- This part hangs a live vacuum capacitor below an earthed motor plate, insulates the two and keeps their shafts in line.
- Datum: the tops of four live posts on a 46 mm square, with M4 threads.
- A live bearing cap, 27 mm in diameter, rises on the axis to 7 mm.
- The motor plate's underside is at 53 mm. It has a 47 mm register, 1.8 mm deep, and six M4 threads on a 63 mm circle.
- M4 bolt heads with their washers stand 5.3 mm high.
- A coupling of 35 mm diameter turns between 11 and 43 mm. A hex key must reach its clamp screws from the side, at 15 and 39 mm.
- The coupling takes 0.19 mm of shaft offset; the motor's own fit uses 0.03 mm.
- 3 kV peak at 13.56 MHz; up to 20 N of hanging weight; 0.6 N m.
- Terminals reach 110 °C. Width limit 85 mm.
- 2,000 a year.

Polyetherimide insulates well and stays stiff above 110 °C. At this volume the housing is injection moulded, with two side cores.

- **Insulation:** the flanges are far enough apart to leave about 33 mm between live and earthed bolt heads.
- **Alignment:** a 27.1 mm floor hole fits the bearing cap and a 46.9 mm spigot enters the motor plate. Both are machined in one set-up. Each allows 0.05 mm, so with the motor's 0.03 mm the offset is 0.13 mm.
- **Tube:** 48 mm outside. Its bore tapers 1° from 43 mm at the top, for release, and clears the coupling by over 3 mm a side.
- **Windows:** two, 21 by 30 mm, from 13.5 to 43.5 mm high. The key reaches both clamp screws.
- **Ribs:** four stand beside the windows, where the tube is weakened, and two on the closed sides. All lie so that the side cores can withdraw.
- **Flanges:** 74 mm wide with flats at 65 mm, just holding the six bolt pads.

The model, in FreeCAD:

```python
"""Housing."""

import FreeCAD as App
import Part
from FreeCAD import Vector
from math import cos, radians, sin, tan

REGISTER_FIT = 0.1  # on the housing's registers, which are machined in one set-up
M4_CLEAR = 4.5
CAP_D = 27
POST_SQUARE = 46
HOUSING_H, TUBE_D, TUBE_BORE = 53, 48, 43
DRAFT, FLANGE_DRAFT = 1, 0.6
FLANGE_D, FLANGE_FLATS, FLANGE_T = 74, 65, 3.8
FLOOR_T = 2.5
REGISTER_D = 47
REGISTER_H = 1.5
PAD_D, PAD_H, PAD_PCD = 10, 2.3, 63
RIB_T, RIB_REACH, RIB_Y, RIB_R = 2.4, 28, 14.5, 0.8
LAND_W, LAND_H, LAND_EDGE = 9, 0.5, 0.7
WINDOW_W, WINDOW_H, WINDOW_AT, WINDOW_R = 21, 30, 28.5, 2
ORIGIN, Z = Vector(0, 0, 0), Vector(0, 0, 1)
SLOPE = tan(radians(DRAFT))


def boss(d, z0, z1):
    """A round feature between two heights."""
    return Part.makeCylinder(d / 2, z1 - z0, Vector(0, 0, z0))


def drafted(d, z0, z1, x=0, y=0, slope=SLOPE):
    """A round feature that narrows from z0 to z1, or widens if the slope is negative."""
    h = abs(z1 - z0)
    return Part.makeCone(d / 2, d / 2 - h * slope, h, Vector(x, y, z0), Vector(0, 0, 1 if z1 > z0 else -1))


def prism(points, direction):
    """A closed polygon, extruded."""
    return Part.Face(Part.makePolygon(points + points[:1])).extrude(direction)


def flange_t(x):
    """The flanges thin toward the side cores."""
    return FLANGE_T - abs(x) * tan(radians(FLANGE_DRAFT))


def housing_bore(stock):
    """It narrows down to a floor, whose hole fits the bearing cap."""
    bore = drafted(TUBE_BORE, HOUSING_H + REGISTER_H, FLOOR_T)
    return bore.fuse(boss(CAP_D + REGISTER_FIT - 2 * stock, 0, FLOOR_T))


def window_outline(x):
    """The rounded window at a distance from the axis; it widens outward."""
    grow = (x - TUBE_BORE / 4) * SLOPE
    r = WINDOW_R + grow
    y, z = WINDOW_W / 2 - WINDOW_R, WINDOW_H / 2 - WINDOW_R
    corners = []
    for cy, cz, start in ((y, z, 0), (-y, z, 90), (-y, -z, 180), (y, -z, 270)):
        angles = [radians(start + a) for a in (0, 45, 90)]
        corners.append([Vector(x, cy + r * cos(a), WINDOW_AT + cz + r * sin(a)) for a in angles])
    edges = []
    for i, corner in enumerate(corners):
        edges.append(Part.Arc(*corner).toShape())
        edges.append(Part.makeLine(corner[2], corners[(i + 1) % 4][0]))
    return Part.Wire(edges)


stock = 0

top, rim = HOUSING_H - PAD_H, FLANGE_D / 2 + 1

# flanges
half = FLANGE_FLATS / 2
flats = prism(
    [
        Vector(-rim, -half, top - FLANGE_T),
        Vector(-rim, half, top - FLANGE_T),
        Vector(-rim, half - FLANGE_T * SLOPE, top),
        Vector(-rim, -half + FLANGE_T * SLOPE, top),
    ],
    Vector(2 * rim, 0, 0),
)
flange = drafted(FLANGE_D, top - FLANGE_T, top).rotated(ORIGIN, Z, 90).common(flats)
gap = prism(
    [Vector(x, -rim, flange_t(x)) for x in (-rim, 0, rim)]
    + [Vector(x, -rim, top - flange_t(x)) for x in (rim, 0, -rim)],
    Vector(0, 2 * rim, 0),
)
flanges = [f.cut(gap) for f in (flange, flange.mirror(Vector(0, 0, top / 2), Z))]

# ribs
ribs = []
root, tip = RIB_T / 2 + RIB_REACH * SLOPE, RIB_T / 2
for y in (RIB_Y, -RIB_Y):
    rib = prism(
        [
            Vector(-RIB_REACH, y - tip, 0),
            Vector(0, y - root, 0),
            Vector(RIB_REACH, y - tip, 0),
            Vector(RIB_REACH, y + tip, 0),
            Vector(0, y + root, 0),
            Vector(-RIB_REACH, y + tip, 0),
        ],
        Vector(0, 0, top),
    )
    ribs.append(rib)
ribs.append(Part.makeBox(RIB_T, 2 * RIB_REACH, top, Vector(-RIB_T / 2, -RIB_REACH, 0)))
for i, rib in enumerate(ribs):
    tips = [
        e for e in rib.Edges
        if e.BoundBox.ZLength > top / 2 and max(abs(e.CenterOfMass.x), abs(e.CenterOfMass.y)) > TUBE_D / 2
    ]
    ribs[i] = rib.makeFillet(RIB_R, tips)

# lands
land_y = TUBE_D / 2 + LAND_H
edge_y = land_y - LAND_W / 2 * SLOPE
quarter = [
    (LAND_W / 2, edge_y - LAND_EDGE),
    (LAND_W / 2 - LAND_EDGE * cos(radians(DRAFT)), edge_y + LAND_EDGE * sin(radians(DRAFT))),
]
upper = quarter + [(0, land_y)] + [(-x, y) for x, y in reversed(quarter)]
land = prism([Vector(x, y, 0) for x, y in upper] + [Vector(-x, -y, 0) for x, y in upper], Vector(0, 0, top))

# wall
tube = boss(TUBE_D, 0, top).rotated(ORIGIN, Z, 90)
wall = tube.multiFuse(ribs + [land]).removeSplitter()
roots = [
    e for e in wall.Edges
    if e.BoundBox.ZLength > top / 2 and LAND_W < abs(e.CenterOfMass.x) < TUBE_D / 2
]
wall = wall.makeFillet(RIB_R, roots)

# pads and register
pad_at = [(PAD_PCD / 2 * cos(radians(a)), PAD_PCD / 2 * sin(radians(a))) for a in range(0, 360, 60)]
pads = [drafted(PAD_D, top, HOUSING_H, x, y) for x, y in pad_at]
collar = drafted(TUBE_D, top, HOUSING_H)
register = boss(REGISTER_D - REGISTER_FIT + 2 * stock, HOUSING_H, HOUSING_H + REGISTER_H)
housing = wall.multiFuse(flanges + pads + [collar, register]).removeSplitter()

housing = housing.cut(housing_bore(stock))

# windows
window = Part.makeLoft(
    [window_outline(TUBE_BORE / 4), window_outline(TUBE_BORE / 4 + TUBE_D / 2)], True, True
)
for turn in (0, 180):
    housing = housing.cut(window.rotated(ORIGIN, Z, turn))

# screw holes
for x in (-POST_SQUARE / 2, POST_SQUARE / 2):
    for y in (-POST_SQUARE / 2, POST_SQUARE / 2):
        housing = housing.cut(drafted(M4_CLEAR, FLANGE_T, 0, x, y, -SLOPE))
for x, y in pad_at:
    housing = housing.cut(drafted(M4_CLEAR, top - FLANGE_T, HOUSING_H, x, y, -SLOPE))

result = housing.removeSplitter()
Part.show(result)
```
